Closes the housing of a water-cannon swivel, holds its upper bearing in and limits its turning. Datum: the housing's top face, on the swivel axis.

- The housing is 150 mm across, with M8 threads at x ±43 and y ±52 mm. The cap is bedded on its top face in anaerobic flange sealant.
- The bearing's outer ring is 120 mm across, in a 120 mm bore, with its top 2 mm below the face. It needs 0.15 mm of axial float.
- Water pressure pushes the bearing outward with 6.8 kN.
- A turning collar, 91.8 mm across, passes through and rocks by up to 0.18 mm. Its O-ring, 1 to 5 mm above the face, must seal against this part.
- A lug on the collar, 12 mm wide, reaches 59 mm from the axis. Its underside is 9 mm above the face. Stop it 45 degrees either side of +y, against 150 N·m.
- Hose spray. 400 a year.

Almost everything here is concentric, so the cap is turned from stainless 304 hollow bar and then drilled.

A rim from 112 to 119.95 mm across dips 1.85 mm into the housing. It centres the cap and stops 0.15 mm above the outer ring, which gives the float. Less its 0.5 mm chamfer and the two dowel holes, its area of 1,200 mm² takes the 6.8 kN at 5.7 MPa. Inside the rim the face is 1 mm higher, so it stays off the bearing's turning parts.

The 92.3 mm bore leaves 0.25 mm a side round the collar: more than its rocking, yet close enough for the O-ring. The flange is 8 mm thick, which keeps it 1 mm below the lug.

For the stops, two reamed holes take 10 mm dowels on a 112 mm circle. Half the lug plus half a dowel is 11 mm, or 11.3 degrees at that radius, so the holes lie 56.3 degrees either side of +y. Each dowel sees 150 / 0.056 = 2.7 kN.

CAD program (CadQuery, mm):

```python
"""Swivel cap. z = 0 is the housing's base, 90 mm below the top face that is the brief's datum."""

from math import asin, cos, radians, sin
import cadquery as cq

END_FLOAT = 0.3
HOUSING_H = 90
SWIVEL_CAP_T = 8
UPPER_RACE = 70
RACE_W = 18
RACE_SEAT = 120
SWIVEL_SWING = 90
STOP_LUG = (59, 12)
DOWEL_D = 10
DOWEL_PCD = 112
DOWEL_ANGLE = radians(SWIVEL_SWING / 2) + asin((STOP_LUG[1] + DOWEL_D) / DOWEL_PCD)
STOP_DOWELS = [(k * DOWEL_PCD / 2 * sin(DOWEL_ANGLE), DOWEL_PCD / 2 * cos(DOWEL_ANGLE)) for k in (1, -1)]
CAP_BOLTS = [(x, y) for x in (-43, 43) for y in (-52, 52)]


top, rim = HOUSING_H + SWIVEL_CAP_T, UPPER_RACE + RACE_W + END_FLOAT / 2
spigot_r, outer_r, bore_r = (RACE_SEAT - 0.05) / 2, 149 / 2, 92.3 / 2

cap = (
    cq.Workplane("XZ")
    .polyline([
        (112 / 2, rim),
        (spigot_r - 0.5, rim),
        (spigot_r, rim + 0.5),
        (spigot_r, HOUSING_H),
        (outer_r, HOUSING_H),
        (outer_r, top - 1),
        (outer_r - 1, top),
        (bore_r + 0.8, top),
        (bore_r, top - 0.8),
        (bore_r, rim + 1),
        (112 / 2, rim + 1),
    ])
    .close()
    .revolve(360, (0, 0, 0), (0, 1, 0))
)
cap = (
    cap.copyWorkplane(cq.Workplane("XY", origin=(0, 0, top)))
    .pushPoints(CAP_BOLTS)
    .hole(8.5)
)
cap = (
    cap.copyWorkplane(cq.Workplane("XY", origin=(0, 0, top)))
    .pushPoints(STOP_DOWELS)
    .hole(DOWEL_D - 0.02)
)

result = cap
```
